Barrel of a pocket hardness tester. Heights z in mm from the work; y points to the back.

- Guides a steel body with 6.92 mm lands, inserted from below and running dry. Its magnet travels between z 11 and 40 and must be braked as little as possible.
- Support ring: M10 x 0.5 inside thread from z 2, 12 mm neck seating at z 7. Its lip ends at z 1.
- Coil bobbin: 9.3 mm bore, slid on from above, standing at z 8.2. A collar with a 15.5 mm bore presses on its foot between 13.8 and 15.4 mm across.
- A shrink sleeve covers the outside from z 8.2 to 61.5.
- Case: 9.1 mm hole from z 62.5 to 68.6, with a flat at y -4.05 against turning.
- Nut: M9 x 0.5, from z 68.6 up.
- Bush: 6.95 mm spigot from above, resting at z 73.
- Loads: 100 N down, through the collar up to 6 mm off the axis or on the top end; an estimated 650 N pulling the ring down.
- 1,200 a year.

A moving magnet drives currents round any metal tube, and these brake it. I cut a 1 mm slit along one side from z 6 to 43, past both ends of the magnet's travel, to weaken them. They can no longer run right round, but they still turn back along the slit's edges, so some braking remains. The shrink sleeve closes the slit above the flange.

The tube is turned from 6061, which is non-magnetic and light. The bore is honed to 7 mm, giving the body 0.08 mm of play. An 8 mm mouth leads the body in.

A 1.2 mm flange fills the space between ring and bobbin, so it sets the coil's height. The collar loads it 1.3 mm outside the ring's neck: 100 × 1.3 × 6 / (π × 12 × 1.2²) = 14 MPa, and up to three times that if off centre.

Below the flange, a relief groove lets the M10 thread end cleanly. It leaves about 27 mm² of metal beside the slit, so the 650 N pull gives 24 MPa. A short 9.4 mm pilot leads the ring onto the thread. At the top, a flat at y -4 keys the tube in the case.

CAD program (build123d, mm):

```python
"""Guide tube. The slit weakens eddy currents along the magnet's way. The flat keys the tube in the case.

The solid's z = 0 is the tube's lower end, 1.2 mm above the work."""

from math import radians, tan
from build123d import *

BREAK = 0.3  # usual edge break
RELIEF = 1
RELIEF_DEPTH = 0.4
PLAY = 0.05
ROOF_Z = 62.5
KEY_Y = -4
TUBE_D = 9
BORE = 7
TUBE_Z = 1.2
TUBE_TOP = 73
PILOT_D, PILOT_L, FUNNEL_D = 9.4, 0.5, 8  # they lead the ring onto the thread and the body into the bore
COIL_Z = 11
COIL_H = 4
FOOT_T = 0.8
FLANGE_D, FLANGE_T, FLANGE_TOP = 15.5, 1.2, COIL_Z - COIL_H / 2 - FOOT_T  # the bobbin stands on the flange
FLANGE_Z = FLANGE_TOP - FLANGE_T
SLIT_W = 1
SLIT_FROM = FLANGE_Z - RELIEF
SLIT_TO = 43
SHRINK_TOP = ROOF_Z - 1
RING_THREAD = 10


def section(*corners):
    """The half section of a round piece, from corners (diameter, z)."""
    with BuildSketch(Plane.XZ) as face:
        Polygon(*[(d / 2, z) for d, z in corners], align=None)
    return face.sketch


def rims(piece, *circles):
    """The round edges at (diameter, z)."""
    edges = piece.edges().filter_by(GeomType.CIRCLE)
    return [e for e in edges for d, z in circles if abs(2 * e.radius - d) + abs(e.arc_center.Z - z) < 0.001]


flange, length, neck = FLANGE_Z - TUBE_Z, TUBE_TOP - TUBE_Z, RING_THREAD - 2 * RELIEF_DEPTH
with BuildPart() as tube:
    revolve(section((FUNNEL_D, 0), (PILOT_D, 0), (PILOT_D, PILOT_L), (RING_THREAD, PILOT_L + BREAK), (RING_THREAD, flange - RELIEF),
                    (neck, flange - RELIEF), (neck, flange), (FLANGE_D - PLAY, flange), (FLANGE_D - PLAY, flange + FLANGE_T),
                    (TUBE_D, flange + FLANGE_T), (TUBE_D, length), (BORE, length), (BORE, (FUNNEL_D - BORE) / 2 / tan(radians(30)))), Axis.Z)
    chamfer(rims(tube, (TUBE_D, length)), BREAK)
    with BuildSketch(Plane.XZ), Locations((0, (SLIT_FROM + SLIT_TO) / 2 - TUBE_Z)):
        SlotOverall(SLIT_TO - SLIT_FROM, SLIT_W, rotation=90)
    extrude(amount=-FLANGE_D, mode=Mode.SUBTRACT)
    with Locations((0, KEY_Y, SHRINK_TOP - TUBE_Z)):
        Box(TUBE_D, TUBE_D, length, align=(Align.CENTER, Align.MAX, Align.MIN), mode=Mode.SUBTRACT)

result = tube.part
```
